This is the pressure shell of an air-operated angle seat valve; 6,000 are needed a year. Heights run up the stem axis from its crossing with the pipe axis, at 45°.

- Pipe ends 74 mm from the crossing on the side the stem leans to, and 18 mm on the other. Each takes a welded ferrule: collar 32.5 mm, bore 19 mm, centring register 25.9 × 0.5 mm.
- A bonnet screws in with M33 × 1.5 and lands on the neck at height 54.5. Its shoulder, 14.4 mm lower, presses a 28 × 31.5 mm graphite ring to 1.6 mm. Its 27.8 mm nose reaches 17.5 mm down.
- A 26 mm plug lifts 14 mm. Its PTFE seal has a 90° cone, 19.6 mm across at height 5.6 when shut, and is pressed down with 505 N. It needs about 13 MPa to bed in.
- Water, alcohol and steam, to 180 °C; PN16.
- Bonnet pull 1.75 kN.

A branched pressure shell with inner passages, needed by the thousand and welded at both ends, suits an investment casting in 316 stainless steel. The ports are cored at 18 mm and reamed to the ferrules' 19 mm after welding. A 26 × 0.5 mm recess in each end centres the ferrule.

The seat is a 90° cone from 20 to 21.2 mm. Its projected area is 38.8 mm², so 505 N gives the 13 MPa that the PTFE needs; a wider land would lower it. Above it the chamber is 28 mm, which leaves the plug 1 mm all round. The neck is 35 mm outside, a 3.5 mm wall: at 16 bar that is 6.4 MPa of hoop stress.

The neck grows to 38 mm at the top to leave 2.5 mm outside the M33 thread. The gasket face lies 16 mm below the rim, so the ring is pressed to 1.6 mm when the bonnet lands. The thread runs 13.75 mm deep, past the bonnet's own thread, as run-out for the tap.

The model, in CadQuery:

```python
"""Body."""

import cadquery as cq

FACE_TO_FACE, FERRULE_L = 114.3, 11.15
BORE_D, COLLAR_D, WELD_BEVEL = 19, 32.5, 0.3
REGISTER_D, REGISTER_H = 26, 0.5  # centres each ferrule on the body, and is low enough to melt in the seam
LEAN, CROSSING = 45, 28
BODY_ENDS = (FERRULE_L - FACE_TO_FACE / 2 - CROSSING, FACE_TO_FACE / 2 - FERRULE_L - CROSSING)
PIPE_D, COLLAR_L = 28.5, (10, 12)
KEEL_T, HOLLOW_AT, HOLLOW_DEPTH, HOLLOW_R, HOLLOW_TURN = 3, -14, 2.2, 70, 24  # the belly is drawn in under the seat, on both sides of a keel
NECK_D, NECK_TOP_D, NECK_STEP, NECK_TOP = 35, 38, 37.5, 54.5
SEAT_D, SEAT_TOP_D, SEAT, SEAT_MOUTH = 20, 21.2, 6.4, 1.9  # a 90 degree cone, kept narrow so that it shuts tight against pressure from below
BOWL_D, WEIR, CHAMBER_D = 19.2, 6, 28
CORED_D, REAMED_TO = 18, (-18, 0)  # the ports as cast, and how far they are reamed after welding
BONNET_THREAD, BONNET_PITCH, BONNET_THREAD_L, GASKET_DEPTH = 33, 1.5, 13.75, 16  # M33 x 1.5, tightened to 50 Nm
GASKET_D = BONNET_THREAD - BONNET_PITCH


def outline(points):
    """Half section of a round piece from corners (diameter, height) or (diameter, height, corner radius)."""
    corners = [(d / 2, z) for d, z, *_ in points]
    half = cq.Sketch().polygon([*corners, corners[0]])
    for d, z, radius in (p for p in points if len(p) == 3):
        half = half.reset().vertices(cq.NearestToPointSelector((d / 2, z, 0))).fillet(radius)
    return half.reset()


def turned(points, lean):
    """Round piece about Z, then leaned about the Y axis."""
    piece = cq.Workplane("XZ").placeSketch(outline(points)).revolve(360, (0, 0, 0), (0, 1, 0))
    return piece.rotate((0, 0, 0), (0, 1, 0), lean)


def body_blank(stock=0):
    """The solid Y of pipe and neck, with stock on its three ends."""
    left, right = BODY_ENDS
    inner_left, inner_right = left + COLLAR_L[0], right - COLLAR_L[1]
    pipe = [(0, left - stock), (COLLAR_D, left - stock), (COLLAR_D, inner_left, 1), (PIPE_D, inner_left + 2, 1),
            (PIPE_D, inner_right - 2), (COLLAR_D, inner_right), (COLLAR_D, right + stock), (0, right + stock)]
    neck = [(0, -2.5), (26, -2.5), (NECK_D, 4.5, 5), (NECK_D, NECK_STEP - 3, 2), (NECK_TOP_D, NECK_STEP, 2), (NECK_TOP_D, NECK_TOP + stock), (0, NECK_TOP + stock)]
    blank = turned(pipe, 90).union(turned(neck, -LEAN))
    blank = blank.edges().filter(lambda e: e.geomType() == "BSPLINE" and left <= e.Center().x <= -5).fillet(1.2)  # the crotch
    for side in (-1, 1):
        hollow = (
            cq.Workplane("XZ", origin=(HOLLOW_AT, 0, HOLLOW_DEPTH - PIPE_D / 2 - HOLLOW_R))
            .cylinder(PIPE_D, HOLLOW_R)
            .rotate((0, 0, 0), (1, 0, 0), side * HOLLOW_TURN)
        )
        beside_keel = cq.Workplane("XZ", origin=(0, side * KEEL_T / 2, 0)).rect(400, 400).extrude(-side * 100)
        blank = blank.cut(hollow.intersect(beside_keel))
    return blank


BOWL = [(0, -BOWL_D / 2), (BOWL_D, -BOWL_D / 2, BOWL_D / 2 - 0.5)]  # under the seat
SEAT_CONE = [(BOWL_D, SEAT - SEAT_MOUTH), (SEAT_D, SEAT - SEAT_MOUTH), (SEAT_D, SEAT - (SEAT_TOP_D - SEAT_D) / 2), (SEAT_TOP_D, SEAT)]


def port_way(side, length=80):
    """The cored ports: 2 (side 1) runs in under the seat, 1 (side -1) ends on the slanting weir beside it."""
    way = cq.Workplane("YZ").circle(CORED_D / 2).extrude(side * length)
    if side < 0:
        around_chamber = [(CHAMBER_D - 2, WEIR), (2 * length, WEIR), (2 * length, length), (CHAMBER_D - 2, length)]
        way = way.intersect(turned(around_chamber, -LEAN))
    return way


gasket_face, thread_end = NECK_TOP - GASKET_DEPTH, NECK_TOP - BONNET_THREAD_L
neck_room = [*BOWL, *SEAT_CONE, (CHAMBER_D, SEAT), (CHAMBER_D, gasket_face), (GASKET_D, gasket_face), (GASKET_D, thread_end), (BONNET_THREAD, thread_end), (BONNET_THREAD, NECK_TOP), (0, NECK_TOP)]
body = body_blank().faces("<X or >X").edges().chamfer(WELD_BEVEL)
body = body.cut(turned(neck_room, -LEAN)).cut(port_way(1)).cut(port_way(-1))
for side, end, reamed_to in zip((-1, 1), BODY_ENDS, REAMED_TO):
    depth = abs(end - reamed_to)
    mouth = cq.Workplane(cq.Plane(origin=(end, 0, 0), xDir=(0, 1, 0), normal=(side, 0, 0)))
    body = body.copyWorkplane(mouth).cboreHole(BORE_D, REGISTER_D, REGISTER_H, depth)
    body = body.copyWorkplane(mouth).hole(BORE_D - 0.5, depth + 0.6)

result = body
```
